- Holds a bundle of six 4 mm air hoses beside a robot's rod, at three places along it.
- The bundle is round, 12.8 mm across, with one hose in the middle. It must be able to creep lengthwise.
- The rod is a 15 mm carbon tube whose ends are already closed by wider sockets. It must not be drilled or glued.
- Opposite this part sits a separate cap with two 2.9 mm thread-forming screws, 26 mm apart, astride the rod. Leave it room to tighten.
- The rod swings at every pick; the clip must neither slide nor twist on it.
- Wiped daily, no hosing.
- Yearly need: 300.

The rod cannot be drilled, so friction has to hold this clip. Its grip against sliding and twisting comes from the pull of the two screws, not from its length. I make it a block 24 mm long so that the 15.1 mm half bore cannot tilt on the rod and the pull is spread along the carbon tube. It ends 0.8 mm before the rod's middle, and the screws can then close the cap on the tube.

Beside the bore is a closed 14 mm eye for the 12.8 mm bundle, loose enough for the hoses to creep. Its centre is 18 mm from the rod's, which leaves 3.4 mm of nylon between the two holes and 3 mm outside the eye. Being closed, it cannot drop a hose, but the bundle has to be threaded through before its ends are plugged in.

Two 2.3 mm pilot holes, 13 mm to either side of the rod's axis, take the thread-forming screws and end short of the eye. Sintered PA12 needs no mould for 300 pieces a year.

The model, in CadQuery:

```python
"""Rod hose clip."""

import cadquery as cq

ROD_D = 15
SLIT = 1.6
CLAMP_PLAY = 0.1
ROD_CLIP = dict(wide=24, x0=-18, x1=23, y0=-10, y1=28)
BUNDLE_D = 14
ROD_EYE_Y = 18

ROD_SPLIT = dict(screws=(-13, 13))
CAP_ROOM = 200  # a size larger than the whole clip


def rod_clip():
    """A block with one bore for the rod and one for the thin hoses."""
    c = ROD_CLIP
    return (
        cq.Workplane("XY", origin=(c["x0"], c["y0"], 0))
        .box(c["x1"] - c["x0"], c["y1"] - c["y0"], c["wide"], centered=(False, False, True))
        .edges("|Z")
        .fillet(2)
        .faces(">Z")
        .workplane(origin=(0, 0, 0))
        .moveTo(0, ROD_EYE_Y)
        .hole(BUNDLE_D)
        .moveTo(0, 0)
        .hole(ROD_D + CLAMP_PLAY)
    )


blank = rod_clip()
s = ROD_SPLIT

cap_side = (
    cq.Workplane("XZ", origin=(0, SLIT / 2, 0))
    .rect(CAP_ROOM, CAP_ROOM)
    .extrude(CAP_ROOM)
)
screw_holes = (
    cq.Workplane("XZ")
    .pushPoints([(x, 0) for x in s["screws"]])
    .circle(1.15)
    .extrude(-9)
)

result = blank.cut(cap_side).cut(screw_holes)
```
